A link inside each thigh of a toy robot keeps its trunk upright as the legs stride. It joins two steel pins, which run across the leg.

With the lower pin as datum, the upper one is 51.6 mm higher and 3.1 mm further forward. The lower pin is 3 mm in diameter, the upper 4.5. Side faces in the leg are 7.2 mm apart at both pins. Round the upper pin there's a space 7.7 mm across. Behind the lower pin sits the eye of another link, 5.6 mm across; with the leg fully forward, its centre comes within 6 mm of the pin's. The link turns on the pins by about 13° each way, without grease.

When a child shoves the foot with 50 N, the link takes up to about 600 N, pushing or pulling. It must neither buckle nor tear. Play makes the trunk wobble, so keep it small. Two per robot, 400,000 a year.

Buckling decides the section: 600 N over 51.7 mm between pins. Acetal runs dry on steel and moulds in one shot.

The bar is an H, 5.6 mm wide and 7 mm deep, with 1.5 mm flanges and a 2 mm web. Its weaker second moment is about 87 mm⁴, so it buckles near π² × 2,800 × 87 / 51.7² = 900 N. That is 1.5 times the load, and no wall is thick enough to sink much in the mould.

Towards the eyes the bar narrows to about 4 mm, which clears the other link. The eyes have 1.35 mm of wall, which makes the upper one 7.3 mm across, inside its 7.7 mm space, and the lower one 5.8 mm, 0.3 mm from the other link's eye at the closest. At the smaller eye the pull gives 600 / (2 × 1.35 × 7) = 32 MPa, against about 60 for acetal.

The bores are 0.1 mm over their pins, with chamfered mouths so that the pins find them. The 7 mm depth leaves 0.2 mm between the side faces.

The model, in FreeCAD:

```python
"""Thigh rod. X runs to the robot's back, Y up and Z along the pins; the lower pin is at X -6.6, Y 82."""

import FreeCAD as App
import Part
from FreeCAD import Vector
from math import atan2, cos, degrees, dist, radians, sin, tan

RIB = 1.3
DRAFT = 1.2
LEAST = 0.6
SNUG = 0.1
ROD_SHAFT = 4.5
THIGH_ROD = ((-9.7, 133.6), (-6.6, 82))
LINK_PIN = 3
THIGH_ROD_SECTION, ROD_NECK, ROD_TAPER, EYE_WALL = (5.6, 7, 1.5, 2), 3.6, 10, 1.4  # an H (width, depth, flanges, web) that narrows to its eyes


def slope(angle):
    return tan(radians(angle))


def whole(half):
    """A symmetric outline from its right half."""
    return half + [(-x, y) for x, y in half[::-1]]


def turned(points, angle, about=(0, 0)):
    c, s = cos(radians(angle)), sin(radians(angle))
    return [(about[0] + x * c - y * s, about[1] + x * s + y * c) for x, y in points]


def corners(points, z, inset):
    """Each corner of a counterclockwise polygon moved in by inset."""
    spots = [Vector(x, y, z) for x, y in points]
    moved = []
    for k, spot in enumerate(spots):
        a = (spot - spots[k - 1]).normalize()
        b = (spots[(k + 1) % len(spots)] - spot).normalize()
        moved.append(spot + Vector(0, 0, 1).cross(a + b) * (inset / (1 + a.dot(b))))
    return moved


def outline(points, z=0, inset=0):
    """A closed outline through corners (x, y)."""
    spots = corners(points, z, inset)
    return Part.makePolygon(spots + spots[:1])


def prism(points, z0, z1, draft):
    """An outline extruded from z0 to z1; it narrows on the way by draft, or widens if that is negative."""
    return Part.makeLoft([outline(points, z0), outline(points, z1, abs(z1 - z0) * slope(draft))], True, True)


def post(at, z0, z1, d, draft):
    """A round post of diameter d at z0, with draft as for prism."""
    base, way, high = Vector(at[0], at[1], z0), Vector(0, 0, 1 if z1 > z0 else -1), abs(z1 - z0)
    if not draft:
        return Part.makeCylinder(d / 2, high, base, way)
    return Part.makeCone(d / 2, d / 2 - high * slope(draft), high, base, way)


def funnel(at, mouth, way, d, size):
    """The lead-in of a hole that runs from mouth up (way = 1) or down."""
    return post(at, mouth - way * 0.05, mouth + way * (size + 0.05), d + 2 * size + 0.1, 45)


def bore_eyes(body, pins, holes, deep):
    for at, d in zip(pins, holes):
        body = body.cut(post(at, -deep, deep, d + SNUG, 0))
        body = body.cut(funnel(at, deep / 2, -1, d + SNUG, 0.3))
        body = body.cut(funnel(at, -deep / 2, 1, d + SNUG, 0.3))
    return body


def rod_bar(pins, wide, neck, short=0):
    """The outline of a link from pin to pin, or ending short of them."""
    (x0, y0), (x1, y1) = pins
    end = dist(*pins) / 2
    half = [(end - ROD_TAPER, -wide / 2), (end - short, -neck / 2), (end - short, neck / 2), (end - ROD_TAPER, wide / 2)]
    return turned(whole(half), degrees(atan2(y1 - y0, x1 - x0)), ((x0 + x1) / 2, (y0 + y1) / 2))


(wide, deep, flange, web), holes = THIGH_ROD_SECTION, (ROD_SHAFT, LINK_PIN)
solids, pockets = [], []
for s in (1, -1):
    solids.append(prism(rod_bar(THIGH_ROD, wide, ROD_NECK), 0, s * deep / 2, LEAST))
    solids += [post(at, 0, s * deep / 2, d + 2 * EYE_WALL, LEAST) for at, d in zip(THIGH_ROD, holes)]
    pockets.append(prism(rod_bar(THIGH_ROD, wide - 2 * flange, RIB, 4.2), s * web / 2, s * deep, -DRAFT))

rod = solids[0].multiFuse(solids[1:]).removeSplitter()
for pocket in pockets:
    rod = rod.cut(pocket)
rod = bore_eyes(rod, THIGH_ROD, holes, deep)

result = rod.removeSplitter()
Part.show(result)
```
